- Carries a track's idler and slides lengthwise to tension it.
- Datum: the rear face of a guide 156 mm long overall, lined with plastic; its opening is 25.9 mm square.
- The idler's axis is 104 mm behind that face and 25 mm below the slide's axis. Two side plates link it to the slider.
- The idler must move 20 mm outward, to a positive stop, and 38 mm inward for a track change.
- A spring 18 mm across, 136 mm long as fitted, and a 15.9 mm plunger journal work inside the slider. A bush at the front end passes the thrust to the plunger. A 3 mm cap, 22.4 mm square, is welded on the rear end and seats the spring.
- Load on the idler: 2.7 kN forward with 0.84 kN down in rated drive; 6.4 and 2.0 kN in a jam, with the idler 15 mm in.
- Silt and salt water. 200 a year.

The slider has to be hollow for the spring and smooth for the liners. Drawn 304 tube, 25.4 mm square with a 3 mm wall, offers both: a 19.4 mm bore and a smooth face. Where the liners rub off its black paint it won't rust as plain steel would, but salt water can still pit it under them, so it must be rinsed after each dive and looked over at each track change.

Its 264 mm length covers the guide, 34 mm in front and 74 mm behind. The idler's plates take the last 36 mm, which leaves the 38 mm of inward travel. A tapped M4 hole, 253.5 mm from the rear, takes a screw whose head meets the guide after 20 mm outward. A 6 mm hole underneath drains the rear end.

The offset idler bends the tube at the guide's mouth. Rated drive gives 155 N m, or about 103 MPa with the thrust. A jam gives 337 N m and about 225 MPa. Annealed tube yields at 205 MPa, 20 MPa less, so a jam would leave the slider slightly bent. The tube is therefore ordered cold-drawn and not annealed afterwards, with a proof stress of at least 300 MPa, a third above what the jam asks. Welding softens it again at the idler's plates, but there, 66 mm from the idler's axis, a jam gives about 198 MPa, just under the annealed yield. That is the weak point, and the drive's torque limit must be tested against it.

The part in build123d (millimetres):

```python
"""Slider. z = 0 is its rear end, which lies 74 behind the guide's rear face; z runs forward along the slide's axis, and y up."""

from build123d import *

LOW = (Align.CENTER, Align.CENTER, Align.MIN)
DRAIN = 6
FOLLOW = 20
SLIDER = 25.4  # 304 tube, cold-drawn and not annealed afterwards, proof stress at least 300 MPa
SLIDER_Y = -489
SLIDER_L = 264
GUIDE_Y = -412
GUIDE_L = 150
LINER_FLANGE = 3
SLIDER_STOP = GUIDE_Y + GUIDE_L + LINER_FLANGE + FOLLOW + 3.5 - SLIDER_Y  # an M4 screw's head ends the idler's way out
TUBE, WALL, THICK_WALL, TUBE_R = 31.75, 1.6, 3, 3.5


def holes(plane, spots, d, depth):
    """Cuts holes into the face that the plane lies on."""
    with Locations(*[plane * Pos(x, y, -depth) for x, y in spots]):
        Cylinder(d / 2, depth, align=LOW, mode=Mode.SUBTRACT)


def tube_section(w=TUBE, h=TUBE, wall=WALL, r=TUBE_R):
    with BuildSketch() as sketch:
        RectangleRounded(w, h, r)
        RectangleRounded(w - 2 * wall, h - 2 * wall, r - wall, mode=Mode.SUBTRACT)
    return sketch.sketch


with BuildPart() as part:
    extrude(tube_section(SLIDER, SLIDER, THICK_WALL), SLIDER_L)
    holes(Plane.ZX.offset(SLIDER / 2), [(SLIDER_STOP, 0)], 4, SLIDER / 2)
    holes(Plane.XZ.offset(SLIDER / 2), [(0, 12)], DRAIN, SLIDER / 2)

result = part.part
```
